At the foot of a drone's landing leg two soft rollers turn freely, one on each side. The leg consists of two 1.5 mm plates with 4.5 mm holes, which this part must hold 6.4 mm apart. Measured from the middle, each roller's 4.7 mm bore runs from 12.5 to 18.5 mm, with a loose collar between it and the plate; outside it is a recess 7.2 mm wide and 6 deep, in which the roller must be retained and still have a little end play. A landing puts 8.8 N on the foot, at worst on one roller alone; 4,000 are needed a year.

One turned bar can space the plates, carry both rollers and hold their screws. I choose aluminium 6061-T6, anodised, as the rollers run directly on it.

A boss in the middle, 7 mm in diameter and 6.4 long, sets the distance between the plates, which are slid on from both ends and bonded. The rest is 4.46 mm in diameter: 0.04 mm for adhesive in the plates, and 0.24 mm of running clearance in the rollers.

With 8.8 N on one roller, the lever to the plate's face is 10.8 mm, and the solid section there sees 95 / 8.7 = 11 MPa.

Each end has an M3 thread, 7 mm deep, for a button screw whose 5.7 mm head fits the recess. The axle is 37.6 mm long, so it ends 0.3 mm beyond the roller's bore. The screw therefore tightens on the axle, and the roller stays free.

The part in FreeCAD (millimetres):

```python
"""Axle."""

import FreeCAD as App
import Part
from FreeCAD import Vector

ROLLER_V, ROLLER_LONG = 15.5, 18
RECESS_DEEP = 6
AXLE_D = 4.46
BOSS_D = 7
AXLE_HALF = ROLLER_V + ROLLER_LONG / 2 - RECESS_DEEP + 0.3
AXLE_THREAD = 7
LEG_GAP = 6.4

axle = Part.makeCylinder(AXLE_D / 2, 2 * AXLE_HALF, Vector(0, 0, -AXLE_HALF))
axle = axle.makeChamfer(0.3, [e for e in axle.Edges if isinstance(e.Curve, Part.Circle)])
boss = Part.makeCylinder(BOSS_D / 2, LEG_GAP, Vector(0, 0, -LEG_GAP / 2))
axle = axle.fuse(boss).removeSplitter()
for way in (1, -1):  # M3
    end, inward = Vector(0, 0, way * AXLE_HALF), Vector(0, 0, -way)
    axle = axle.cut(Part.makeCylinder(1.5, AXLE_THREAD, end, inward))
    axle = axle.cut(Part.makeCylinder(1.25, AXLE_THREAD + 2, end, inward))

result = axle
Part.show(result)
```
